- The steel body of a brake's electromagnet, which also houses the brake's springs. 1,500 a year.
- Datum: pole face and shaft axis; angles from the brake's x axis.
- Armature: 42 to 113 diameter, 0.3 in front of the pole face.
- Coil: 62 to 82 diameter, 14.5 long, to be insulated and potted; leads leave at -34°.
- Six springs, 10 across, at radius 49.5 every 60° from 0°; 20 long between armature and body.
- Spacers 9.03 diameter at radius 51, at -15°, 75°, 165° and 255°, to stand 5 deep; M5 screws run on through.
- M5 studs slide through at radius 51, ±90°.
- M3 screws end in it at radius 51, at 25°, 135°, 205° and 315°.
- Other leads come in at the pole face at 41° and 105°, radius 51, and turn out over the rim 13.5 to 15.5 behind it; the 115 bore ends at 12.4.
- Outside: a 115 bore centres it. Inside: a 31 hub turns.

Mild steel S235 carries the flux and keeps little of it when the current stops. The body is nearly all round, so it is turned from a sawn slug and then milled.

The outside is 114.9, with 0.05 a side in its bore, and the inside 33, clear of the hub by 1. The coil's pocket runs from 60 to 84 and is 17 deep, which leaves room for insulation and resin.

The body is 25 long, so 8 of steel stay behind the pocket. At 60 diameter that is π × 60 × 8 = 1,508 mm², a little more than the 1,442 mm² where inner pole and armature face each other.

Spring pockets are 10.5 wide and 19.7 deep, which with the 0.3 gap makes the springs' 20. They leave a wall of 2.25 to the coil's pocket. The leads' notches are open at the rim, so the body slides off leads that stay behind. The pole face is ground.

CAD program (OpenSCAD, mm):

```openscad
// Magnet body. z = 0 is its pole face.

$fn = 96;
eps = 0.01;

LEAD_IN = 0.6;
M3_PITCH = 0.5;
M5_CLEARANCE = 5.5;
BRAKE_BORE = 115;
DUCT_ANGLE = 154;
LEVER_ANGLE = 49;  // the brake's own x axis points at the release rod
PLATE_SCREW_ANGLES = [25, 135, 205, 315];
PLATE_THREAD = 9;
AIR_GAP = 0.3;
BODY_L = 25;
BODY_BORE = 33;
BODY_PLAY = 0.1;
COIL_ID = 60;
COIL_OD = 84;
COIL_DEPTH = 17;
COIL_LEAD_ANGLE = 15;
BRAKE_R = 51;  // screws, studs, ducts
BRAKE_SCREW_ANGLE = -15;
SLEEVE_D = 9;
SLEEVE_SEAT = 5;
LEAD_NOTCH_W = 8;
SPRINGS = 6;
SPRING_R = 49.5;
SPRING_POCKET = 10.5;
SPRING_FITTED = 20;
LEAD_ANGLE = 90 - LEVER_ANGLE;  // straight up, in the brake's frame

function polar(r, degrees) = [r * cos(degrees), r * sin(degrees)];

BRAKE_SCREWS = [for (k = [0:3]) polar(BRAKE_R, BRAKE_SCREW_ANGLE + 90 * k)];  // in the brake's frame
STUDS = [[0, BRAKE_R], [0, -BRAKE_R]];
PLATE_SCREWS = [for (angle = PLATE_SCREW_ANGLES) polar(BRAKE_R, angle)];
BODY_D = BRAKE_BORE - BODY_PLAY;
SPRING_SPOTS = [for (k = [0:SPRINGS - 1]) polar(SPRING_R, 360 * k / SPRINGS)];
COIL_NOTCH_ANGLE = COIL_LEAD_ANGLE - LEVER_ANGLE;
BODY_NOTCHES = [  // angle, start radius
    [LEAD_ANGLE, BRAKE_R],
    [DUCT_ANGLE - LEVER_ANGLE, BRAKE_R],
    [COIL_NOTCH_ANGLE, (COIL_ID + COIL_OD) / 4]
];

// A hole into the pole face.
module hole(d, depth) {
    translate([0, 0, -eps])
        cylinder(d = d, h = depth + eps);
}

// A blind thread, drilled two pitches deeper.
module tapped(size, pitch, depth) {
    hole(size, depth);
    hole(size - pitch, depth + 2 * pitch);
}

module blank() {
    bore = BODY_BORE / 2;
    rim = BODY_D / 2;
    lead = LEAD_IN;
    rotate_extrude($fn = 240)
        polygon([
            [bore, 0], [COIL_ID / 2, 0], [COIL_ID / 2, COIL_DEPTH],
            [COIL_OD / 2, COIL_DEPTH], [COIL_OD / 2, 0],
            [rim - lead, 0], [rim, lead],
            [rim, BODY_L - lead], [rim - lead, BODY_L], [bore, BODY_L]
        ]);
}

module notch(angle, start) {
    rotate([0, 0, angle])
        translate([0, 0, COIL_DEPTH])
            mirror([0, 0, 1])
                linear_extrude(height = COIL_DEPTH + eps)
                    hull()
                        for (x = [start, start + 3 * LEAD_NOTCH_W])
                            translate([x, 0]) circle(d = LEAD_NOTCH_W);
}

difference() {
    blank();
    for (p = SPRING_SPOTS)
        translate(p) hole(SPRING_POCKET, SPRING_FITTED - AIR_GAP);
    for (p = concat(BRAKE_SCREWS, STUDS))
        translate(p) hole(M5_CLEARANCE, BODY_L + eps);
    for (p = BRAKE_SCREWS)
        translate(p) hole(SLEEVE_D, SLEEVE_SEAT);
    for (p = PLATE_SCREWS)
        translate(p) tapped(3, M3_PITCH, PLATE_THREAD);
    // open notches for the leads, so that the body slides off them
    for (n = BODY_NOTCHES)
        notch(n[0], n[1]);
}
```
